An air hose and a signal cable, together 18 mm thick in their sleeve, run along a robot's aluminium levelling rod. They must be held 66 mm to one side of the rod's centre line, clear of it, at three places. Design the holder: 3,000 a year. At each place the rod offers a flat face with two M6 threads on the centre line, 18 mm apart along the rod. The sleeve runs parallel to the rod and lies against the holder's face, and fitters want to fix it with an ordinary cable tie. The arm swings fast, so allow for 20 N on the sleeve, square to that face. Nothing else is close by.

One flat strip reaches from the rod to the hose, so there is nothing to bend. It is laser-cut from 2.28 mm DC01, tumbled so that the slots don't chafe the tie, and powder-coated.

The strip is 36 mm wide and 100 mm long, from 12 mm behind the screws to 22 mm beyond the hose's middle. Two 6.6 mm holes, 18 mm apart, match the rod's threads, and a pair of screws stops the stay from turning.

The tie passes through two slots of 10 × 4 mm whose middles lie 12 mm either side of the 66 mm line. Their near edges are 20 mm apart, so the 18 mm sleeve sits between them and the tie pulls it straight onto the face.

20 N at 66 mm bends the strip with 1.3 N m. At the screw holes, where 22.8 mm of width is left, that is about 67 MPa, which soft sheet steel bears.

CAD program (CadQuery, mm):

```python
"""Hose stay."""

import cadquery as cq

CLEAR = {4: 4.5, 5: 5.5, 6: 6.6, 8: 9, 10: 11, 12: 13.5, 16: 17.5, 20: 22}
SHEET = 2.28
HOSE_LIFT = 66
STAY_SCREWS = 9
TIE_SLOT, TIE_SPAN = (4, 10), 24

stay = (
    cq.Workplane("XY")
    .center(0, HOSE_LIFT / 2 + 5)
    .rect(36, HOSE_LIFT + 34)
    .extrude(SHEET)
    .edges("|Z")
    .fillet(6)
    .faces(">Z")
    .workplane(origin=(0, 0, 0))
    .pushPoints([(-STAY_SCREWS, 0), (STAY_SCREWS, 0)])
    .hole(CLEAR[6])
    .faces(">Z")
    .workplane(origin=(0, HOSE_LIFT, 0))
    .pushPoints([(0, -TIE_SPAN / 2), (0, TIE_SPAN / 2)])
    .rect(*TIE_SLOT[::-1])
    .cutThruAll()
)

result = stay
```
